- Needed: 2,400 a year, four to each 255 g laboratory tube rack.
- Job: stop the rack sliding on a smooth bench, and keep it from tipping when a thumb closes a cap near its end.
- Seat: a flat anodised aluminium recess, 1 mm deep, cut to suit the foot's outline. Its centre is 50.55 mm along and 18.25 mm across from the middle of the rack's underside.
- Room: 17 mm along × 22 mm across about that centre.
- Reach: it must bear on the bench at least 56 mm along from the middle.
- Ground clearance: the underside of the rack stands 0.5 mm off the bench, and must not touch it when the load is spread evenly over one foot.
- Load: at worst one foot takes the thumb's 50 N and the rack's 2.5 N.
- Surroundings: 4 to 50 °C, water, wiping with 70% ethanol.

Grip and a little give call for rubber, and EPDM stands up to water and ethanol. A flat pad blanked from self-adhesive sheet on a steel-rule die needs no mould and no separate glue.

The sheet is 1.5 mm thick: 1 mm sits in the recess and 0.5 mm stands out. The pad measures 15 mm along the rack and 20 mm across, so its outer edge lies 50.55 + 7.5 = 58 mm from the middle, past the 56 asked for. It also leaves 1 mm of the given room on every side.

With R4 corners the area is 286 mm², so 52.5 N presses with 0.18 MPa. At 60 Shore A, with a modulus of roughly 3.6 MPa, an evenly pressed pad shortens by about 0.18/3.6 × 1.5 = 0.08 mm, and the rack stays clear of the bench. The round corners are also less likely to lift when the rack is wiped.

CAD program (build123d, mm):

```python
"""Foot. The origin is the middle of its face on the bench, not of the rack; X runs along the rack, and the adhesive face is on top."""

from build123d import *

FOOT_W, FOOT_L, FOOT_R, FOOT_H = 15.0, 20.0, 4.0, 1.5

with BuildPart() as foot:  # drawn in one with its adhesive film
    with BuildSketch():
        RectangleRounded(FOOT_W, FOOT_L, FOOT_R)
    extrude(amount=FOOT_H)

result = foot.part
```
